- The visible upper housing of a bench thermal cycler. It keeps spills from live parts.
- Datum: middle of the lid's hinge axis; distances are forward of it.
- Lid: two friction hinges with 8 mm shafts, within 114 mm, each on three M3 screws from below, in melted-in inserts for 4 mm holes. The skirt shuts 16.5 mm below the axis. A cable crosses in the middle.
- Sample stack: 160 x 136 mm, centred at 114 mm, rising to 9 mm below the axis, its block to 8 mm. A deck 253 mm wide surrounds it, screwed from below.
- Keeper: edge at 220 mm, seat 11.2 mm above the axis, on two 3.5 mm tapping screws from below.
- Display: 165 x 100 mm, active area 154 x 86 mm, tilted 32 degrees, centred at 288 mm. Its bracket hangs on four 3.5 mm tapping screws from below.
- Base: M4 screws from below at 142 mm (x = ±128.5) and 280 mm (x = ±101), in melted-in inserts for 5 mm holes.
- Rear panel: M4 screws from behind at x = ±91, 51 mm below the axis.
- Upward loads: about 100 N at the keeper, 92 N at the hinges.
- Bench width 330 mm. Wiped with 70% ethanol. 1,500 a year.

So many parts hang from this housing that moulding it in one piece pays for the tool. PC-ABS V0 gives a flame-rated shell with 2.8 mm walls.

All sixteen bosses for base, hinges, keeper and display point straight down, so the core forms them and their screws are driven from below. The sides lean 2.2 degrees for release. Slides are needed only for the holes in the hinge knuckle and the rear wall.

The screen's window is 155.2 x 87.2 mm at its inner edge, 0.6 mm clear of the active area all round. Its upper and lower edges lean 34 degrees, 2 more than the face slopes, so they leave the mould vertically.

For spills, the stack comes up through a plinth 4 mm above the ledge. Water that enters the deck's seam runs round the plinth and out at a 76 mm notch in the rim on each side. The plinth's opening, 170 x 140 mm, clears the stack. A 20 mm notch in the knuckle passes the lid's cable.

CAD program (CadQuery, mm):

```python
"""Upper shell. The middle of the lid's hinge axis lies at x = 0, y = 156, z = 194; forward is -y and up is +z."""

import math
import cadquery as cq


def sin(a): return math.sin(math.radians(a))


def cos(a): return math.cos(math.radians(a))


def tan(a): return math.tan(math.radians(a))


def both(*spots): return [(s * x, y) for x, y in spots for s in (1, -1)]


WALL, DRAFT, SEAM = 2.8, 0.6, 0.4
COVE = 1.2
SHUT_OFF = 3
HALF, FRONT, REAR, LEDGE = 141.5, -193.5, 172.5, 177
NOSE_TURN, CORNER_R, CORNER_TURN, FLANK_R = 10.5, 22, 62, 310
SIDE_DRAFT, REAR_DRAFT, EDGE_R = 2.2, 0.55, 6
SKIRT, TOP, REAR_R = 16, 240, (20, 56)
PEAK_Y, PEAK_Z, FACE_SLOPE, BACK_SLOPE, BACK_R = -76.5, 219.5, 32, 28, 10
CHEEK, CHEEK_R = ((-210, 105.5), (-107.5, 129), (-58, SKIRT)), 18
FACE = cq.Plane((0, PEAK_Y, PEAK_Z), (1, 0, 0), (0, -sin(FACE_SLOPE), cos(FACE_SLOPE)))
SCREEN = cq.Plane(FACE.toWorldCoords((0, -65.5, 0)), FACE.xDir, FACE.zDir)
SCREEN_W, SCREEN_H, DISPLAY_T = 155.2, 87.2, 6  # the window leaves 0.6 round the 154 x 86 active area
DECK, DECK_HALF, DECK_REAR, RIM_HALF, RIM_REAR, NOTCH = 191, 126.5, 122, 137.3, 138, (3, 79)
MID = 42
PLINTH = LEDGE + 4
PLINTH_HALF = 103
PLINTH_Y = (-43, 116)
DECK_SCREWS = both((55, -35), (94, 8), (94, 100))
HINGE_Y, HINGE_Z, KNUCKLE_R, KNUCKLE_HALF, CABLE_HALF = 156, 194, 16, 57, 10
HINGE_SCREWS = ((17, 0), (29, -5.5), (29, 5.5))
TANG_Z = 6.5
SHAFT_D = 8
TOWERS = both((128.5, 14), (101, -124))
REAR_SCREWS = both((91, 143))
HOOK_HALF = 20.5
HOOK_Z = 203
KEEPER_SCREWS = both((29, -79))
STEEL = 2
EARS, EAR_X, EAR_REACH = (-34, 26), 91, 11  # the display bracket's
KEEPER_Z = HOOK_Z + 0.2
EAR_SPOTS = [(SCREEN.toWorldCoords((x, s, -WALL - DISPLAY_T)) + cq.Vector(0, EAR_REACH, 0)).toTuple() for x, s in both(*[(EAR_X, s) for s in EARS])]


def back_y(z):
    """The wall that falls from the peak to the ledge."""
    return PEAK_Y + (PEAK_Z - z) * tan(BACK_SLOPE)


def face_z(y):
    return PEAK_Z + (y - PEAK_Y) * tan(FACE_SLOPE)


def tower_top(y):
    return face_z(y) - 16 if y < PEAK_Y else LEDGE - 13


def coved(part, *spots):
    """The part with the run of edges next to each spot rounded, right and left."""
    edges = part.edges().vals()
    nearest = [min(edges, key=cq.Vertex.makeVertex(s * x, y, z).distance) for x, y, z in spots for s in (1, -1)]
    return part.newObject(nearest).fillet(COVE)


def post(x, y, d, z0, z1, draft=DRAFT):
    """A boss or hole, d across at z0 and wider by its draft at z1."""
    return cq.Solid.makeCone(d / 2, d / 2 + (z1 - z0) * tan(draft), z1 - z0, cq.Vector(x, y, z0), cq.Vector(0, 0, 1))


def slab(w, l, r, z0, z1, draft=DRAFT, at=(0, 0)):
    """A rounded block, w x l at z0 and wider by its draft at z1."""
    more = (z1 - z0) * tan(draft)
    foot = cq.Sketch().rect(w, l).vertices().fillet(r).reset()
    head = cq.Sketch().rect(w + 2 * more, l + 2 * more).vertices().fillet(r + more).reset()
    return (
        cq.Workplane("XY", origin=(*at, z0))
        .placeSketch(foot, head.moved(cq.Location(cq.Vector(0, 0, z1 - z0))))
        .loft(ruled=True)
    )


def across(points, half=200, rounds=()):
    """A side outline drawn across the body; rounds: (corner, radius)."""
    side = cq.Sketch().polygon([*points, points[0]])
    for k, r in rounds:
        side = side.vertices(cq.selectors.NearestToPointSelector((*points[k], 0))).fillet(r).reset()
    return cq.Workplane("YZ", origin=(-half, 0, 0)).placeSketch(side).extrude(2 * half)


def plan(z, rear, rear_r, grow):
    """The body from above: bowed nose, round corner, flank, straight side, rear corner."""
    nose_r = (HALF - CORNER_R * (sin(CORNER_TURN) - sin(NOSE_TURN)) - FLANK_R * (1 - sin(CORNER_TURN))) / sin(NOSE_TURN)
    x0, y0 = (nose_r + grow) * sin(NOSE_TURN), FRONT + nose_r - (nose_r + grow) * cos(NOSE_TURN)
    x1 = x0 + (CORNER_R + grow) * (sin(CORNER_TURN) - sin(NOSE_TURN))
    y1 = y0 + (CORNER_R + grow) * (cos(NOSE_TURN) - cos(CORNER_TURN))
    x2, y2 = HALF + grow, y1 + (FLANK_R + grow) * cos(CORNER_TURN)
    return (
        cq.Workplane("XY", origin=(0, 0, z))
        .moveTo(-x0, y0)
        .threePointArc((0, FRONT - grow), (x0, y0))
        .tangentArcPoint((x1, y1), relative=False)
        .tangentArcPoint((x2, y2), relative=False)
        .lineTo(x2, rear - rear_r)
        .tangentArcPoint((x2 - rear_r, rear), relative=False)
        .lineTo(rear_r - x2, rear)
        .tangentArcPoint((-x2, rear - rear_r), relative=False)
        .lineTo(-x2, y2)
        .tangentArcPoint((-x1, y1), relative=False)
        .tangentArcPoint((-x0, y0), relative=False)
        .close()
        .val()
    )


def sides(inset):
    """The outer walls that shell and lid share."""
    outlines = [
        plan(z, REAR + (LEDGE - z) * tan(REAR_DRAFT) - inset, r - inset, (LEDGE - z) * tan(SIDE_DRAFT) - inset)
        for z, r in zip((SKIRT - 4, TOP), REAR_R)
    ]
    return cq.Workplane(obj=cq.Solid.makeLoft(outlines, True))


def under_seam():
    """All that lies below the seam between this shell and the base."""
    return across([*CHEEK, (260, SKIRT), (260, -60), (CHEEK[0][0], -60)], rounds=[(1, CHEEK_R)])


def over_ledge(more):
    """All that lies behind the peak and above the ledge."""
    shift = more / cos(BACK_SLOPE)
    return across([(back_y(260) - shift, 260), (back_y(LEDGE - more) - shift, LEDGE - more), (220, LEDGE - more), (220, 260)], rounds=[(1, BACK_R + more)])


def rear_opening(y0, y1):
    half = [(99 + 120 * tan(SHUT_OFF), 0), (99, 120), (74, 153)]
    outline = [*half, *[(-x, z) for x, z in half[::-1]], half[0]]
    opening = cq.Sketch().polygon(outline).vertices(">Y").fillet(6).reset()
    return cq.Workplane("XZ", origin=(0, y1, 0)).placeSketch(opening).extrude(y1 - y0)


def shell_body(inset):
    root, top = LEDGE - inset - 1, DECK - inset

    rim = slab(2 * (RIM_HALF - inset), 2 * (RIM_REAR - inset - 35), 20 - inset, root, top, -1.5, (0, 35))
    rim = rim.cut(slab(2 * (DECK_HALF + SEAM + inset), 220, 3 + inset, root, top, at=(0, DECK_REAR + SEAM + inset - 110)))
    front, rear = NOTCH[0] - inset, NOTCH[1] + inset
    before = across([(-80, root), (front + 0.5, root), (front, top), (-80, top)], rounds=[(2, 6 - inset)])
    behind = across([(rear - 0.5, root), (150, root), (150, top), (rear, top)], rounds=[(3, 6 - inset)])
    rim = rim.intersect(before).union(rim.intersect(behind))

    r = KNUCKLE_R - inset
    knuckle = (
        across([(HINGE_Y - r - 0.2, root), (HINGE_Y + r + 0.2, root), (HINGE_Y + r - 0.1, HINGE_Z + r), (HINGE_Y - r + 0.1, HINGE_Z + r)], rounds=[(2, r - 0.2), (3, r - 0.2)])
        .union(across([(RIM_REAR - 6, root), (HINGE_Y, root), (HINGE_Y, top), (RIM_REAR - 6, top)]))
        .intersect(slab(2 * (KNUCKLE_HALF - inset), 100, 1, root - 1, TOP, -DRAFT, (0, HINGE_Y)))
    )
    if inset == WALL:
        knuckle = coved(knuckle, (KNUCKLE_HALF, HINGE_Y + r, HINGE_Z + r))

    ledge = over_ledge(inset)
    body = (
        sides(inset)
        .cut(cq.Workplane(FACE).workplane(offset=-inset).rect(600, 600).extrude(200))
        .faces(cq.selectors.ParallelDirSelector(FACE.zDir))
        .edges()
        .filter(lambda e: e.Center().z < TOP - 1)
        .fillet(EDGE_R - inset)
        .cut(ledge)
    )
    if inset == WALL:
        space = ledge.val()

        def on_ledge(e):
            return space.distance(cq.Vertex.makeVertex(*e.positionAt(0.5).toTuple())) < 0.01

        def in_hollow(e):
            """The lines across the body where the hollow of the back wall begins and ends."""
            return abs(e.Center().x) < 1 and PEAK_Y + 10 < e.Center().y < 0

        body = body.edges().filter(lambda e: on_ledge(e) and not in_hollow(e)).fillet(COVE)

    plinth = slab(2 * (PLINTH_HALF - inset), PLINTH_Y[1] - PLINTH_Y[0] - 2 * inset, 8 - inset, root, PLINTH - inset, -1.5, (0, sum(PLINTH_Y) / 2))
    return body.union(rim).union(knuckle).union(plinth)


def make_upper_shell():
    keeper_top = KEEPER_Z + STEEL
    bosses = [(x, y, 9.5, tower_top(y), 5, 10.5) for x, y in TOWERS]  # x, y, size, foot, hole, depth
    bosses += [(x, HINGE_Y + y, 8, HINGE_Z + TANG_Z, 4, 5) for x, y in both(*HINGE_SCREWS)]
    bosses += [(x, y, 7, keeper_top, 2.8, 9.5) for x, y in KEEPER_SCREWS]
    bosses += [(x, y, 7, z, 2.8, 13) for x, y, z in EAR_SPOTS]
    posts = cq.Compound.makeCompound([post(x, y, d, z, z + 20) for x, y, d, z, _, _ in bosses])
    inside = cq.Workplane(obj=posts).intersect(shell_body(WALL - 1))
    holes = cq.Compound.makeCompound([
        post(x, y, d, z, z + depth, -DRAFT) if d < 4 else cq.Solid.makeCylinder(d / 2, depth, cq.Vector(x, y, z))
        for x, y, _, z, d, depth in bosses
    ])

    rim = [(x, y) for y in (NOTCH[0] - 20, NOTCH[1] + 20) for x in (DECK_HALF + WALL, RIM_HALF - WALL)]
    outer = coved(shell_body(0), *[(x, y, LEDGE) for x, y in rim[1:]], (PLINTH_HALF, MID, LEDGE), (KNUCKLE_HALF, HINGE_Y, LEDGE), (0, HINGE_Y - KNUCKLE_R, DECK))
    inner = coved(shell_body(WALL), *[(x, y, DECK) for x, y in rim], (PLINTH_HALF, MID, PLINTH))
    shell = outer.cut(inner).union(inside).cut(under_seam()).cut(rear_opening(REAR - 10, REAR + 10)).cut(holes)

    # the screen's bevelled window
    more = WALL * tan(FACE_SLOPE + 2)
    shell = shell.cut(
        cq.Workplane(SCREEN)
        .workplane(offset=-WALL)
        .rect(SCREEN_W, SCREEN_H)
        .workplane(offset=WALL)
        .rect(SCREEN_W + more / 2, SCREEN_H + 2 * more)
        .loft()
    )

    # the stack stands through the plinth
    floor = PLINTH - WALL - COVE
    shell = shell.cut(cq.Workplane("XY", origin=(0, MID, floor)).rect(170, 140).extrude(WALL + COVE).edges("|Z").fillet(8))
    shell = shell.cut(cq.Workplane("XY", origin=(0, 0, floor)).pushPoints(DECK_SCREWS).circle(1.7).extrude(WALL + COVE))

    # slot for the keeper
    shell = shell.cut(
        cq.Workplane("XY", origin=(0, back_y(HOOK_Z), DECK + 2))
        .box(2 * HOOK_HALF + 3, 14, keeper_top - DECK - 2, centered=(True, True, False))
    )

    # the lid cable's way out
    shell = shell.cut(
        cq.Workplane("XY", origin=(0, HINGE_Y + 0.5, HINGE_Z))
        .box(2 * CABLE_HALF, 22, 20, centered=(True, True, False))
    )
    shell = shell.cut(
        cq.Workplane("YZ", origin=(-KNUCKLE_HALF - 1, HINGE_Y, HINGE_Z))
        .circle(SHAFT_D / 2 + 0.15)
        .extrude(2 * KNUCKLE_HALF + 2)
    )
    return shell.cut(cq.Workplane("XZ", origin=(0, REAR + 5, 0)).pushPoints(REAR_SCREWS).circle(2.25).extrude(10))


result = make_upper_shell()
```
